A floor-standing tensile tester of 250 kg rests on a cabinet frame with four corner posts. This post stands at a rear corner.

- Datum: the frame's lower, outer rear corner. The post reaches from there to 410 mm up.
- Side and rear panels lie flat on the frame's outer faces.
- Rails 38.1 mm wide meet its front and inner faces, and end 38.1 mm from the panels' planes. The lower ones are 38.1 mm high, the upper ones 44.45 mm, flush with its top.
- The arm of a levelling foot joins the lowest 38.1 mm of its rear face. The foot's axis is 33 mm behind that face. On an uneven floor two feet carry everything, 1.23 kN each.
- A 5 kg switchgear plate hangs in front, on M5 screws 140 and 330 mm up, 19.05 mm from the side panel's plane. Its back is 1 mm from the post.
- Only the post's outer faces can be reached once the frame is joined.
- 300 a year, left and right.

The post holds up a quarter of the machine, or half of it on a bad floor, and gives the switchgear plate two threads.

I use square tube of 38.1 mm with a 2 mm wall, in S235 because it welds readily to the rails. It is sawn to 410 mm and powder coated with the finished frame. The foot stands outside the post, so it bends it: 1230 N x (33 + 19) mm = 64 N m. At a section with a screw hole the modulus is about 2800 mm³, which gives 23 N/mm², a tenth of the yield.

Two 7 mm holes go through the front wall only, 140 and 330 mm up. They take M5 rivet nuts, which are set from outside. The nuts' flat heads are 1 mm thick and make the gap behind the plate. Both holes lie on the tube's centreline, so one piece serves left and right.

The part in CadQuery (millimetres):

```python
"""Rear post. z = 0 is the floor, 70 mm below the brief's datum; x = y = 0 is the tube's axis, and -y is the front."""

import cadquery as cq

TUBE = 38.1
TUBE_WALL = 2
TUBE_R = 3
CAB_BOTTOM = 70
CAB_TOP = 480
RIVET_D = 7  # M5 rivet nuts
GEAR_Z = 305
GEAR_H = 230


def box_section(w, h, z0, z1):
    outer = (
        cq.Workplane("XY", origin=(0, 0, z0))
        .rect(w, h)
        .extrude(z1 - z0)
        .edges("|Z")
        .fillet(TUBE_R)
    )
    inner = (
        cq.Workplane("XY", origin=(0, 0, z0))
        .rect(w - 2 * TUBE_WALL, h - 2 * TUBE_WALL)
        .extrude(z1 - z0)
        .edges("|Z")
        .fillet(TUBE_R - TUBE_WALL)
    )
    return outer.cut(inner)


gear_holes = (
    cq.Workplane("XZ", origin=(0, -TUBE / 2, GEAR_Z))
    .rarray(1, GEAR_H - 40, 1, 2)
    .circle(RIVET_D / 2)
    .extrude(-TUBE_WALL)
)

result = box_section(TUBE, TUBE, CAB_BOTTOM, CAB_TOP).cut(gear_holes)
```
